A folding propeller has two blades, each turning on an 8 mm upright pin, 27 mm either side of the rotor's axis. The pins are fixed only at the bottom. Your part goes over their tops, ties them together and clamps the blades. Under it, round each pin, lies a friction washer 22 mm across; each pin ends 1.5 mm above that washer. From above, an M5 screw with a 9.5 mm head goes into each pin, through a disc spring 10 mm across with a 5.2 mm hole. The spring must press on the washer with 210 N, not on the pin. At 3,400 rpm each blade pulls outward with about 850 N. It spins, so it has to be light and symmetrical. 240 a year.

Pins held only at their feet would lean outward under the blades' pull. Joined at the top by a bar, they share it: about 425 N goes through the bar, which at the weakest section, near the ends of its slots, is roughly 10 MPa.

The bar is 3 mm 7075, milled, with ends of 12 mm radius that cover the washers. Its 8 mm bores slide on the pins. Round each bore a dish, 14 mm across and 1 mm deep, centres nothing but gives the spring a sunk seat. The dish's floor is 2 mm above the washer and the pin ends at 1.5 mm, so the spring bears on the bar and the clamp load reaches the blade.

Two slots, 36 × 6.5 mm, run lengthwise either side of the middle. They save weight and leave 17 mm of metal across the middle and 14 mm near their ends, and the bar stays symmetrical both ways.

CAD program (CadQuery, mm):

```python
"""Propeller bridge."""

import math
import cadquery as cq

BLADE_PIVOT = 27
BLADE_PIN_D = 8
BRIDGE_T, BRIDGE_END_R, BRIDGE_MID_R, BRIDGE_SLOT, BRIDGE_DISH = 3, 12, 15, (36, 6.5, 6), (14, 1)

# The outline is drawn taut round the middle circle and the two end circles.
end_y = BLADE_PIVOT + 3
lean = math.asin((BRIDGE_MID_R - BRIDGE_END_R) / end_y)
mid_x, mid_y = BRIDGE_MID_R * math.cos(lean), BRIDGE_MID_R * math.sin(lean)
tip_x, tip_y = BRIDGE_END_R * math.cos(lean), end_y + BRIDGE_END_R * math.sin(lean)

bridge = (
    cq.Workplane("XY")
    .moveTo(tip_x, -tip_y)
    .lineTo(mid_x, -mid_y)
    .threePointArc((BRIDGE_MID_R, 0), (mid_x, mid_y))
    .lineTo(tip_x, tip_y)
    .threePointArc((0, end_y + BRIDGE_END_R), (-tip_x, tip_y))
    .lineTo(-mid_x, mid_y)
    .threePointArc((-BRIDGE_MID_R, 0), (-mid_x, -mid_y))
    .lineTo(-tip_x, -tip_y)
    .threePointArc((0, -end_y - BRIDGE_END_R), (tip_x, -tip_y))
    .close()
    .extrude(BRIDGE_T)
)

slots = (
    cq.Workplane("XY")
    .pushPoints([(BRIDGE_SLOT[2], 0), (-BRIDGE_SLOT[2], 0)])
    .slot2D(*BRIDGE_SLOT[:2], angle=90)
    .extrude(BRIDGE_T)
)

result = (
    bridge.cut(slots)
    .faces(">Z")
    .workplane(origin=(0, 0, BRIDGE_T))
    .pushPoints([(0, BLADE_PIVOT), (0, -BLADE_PIVOT)])
    .cboreHole(BLADE_PIN_D, *BRIDGE_DISH)
)
```
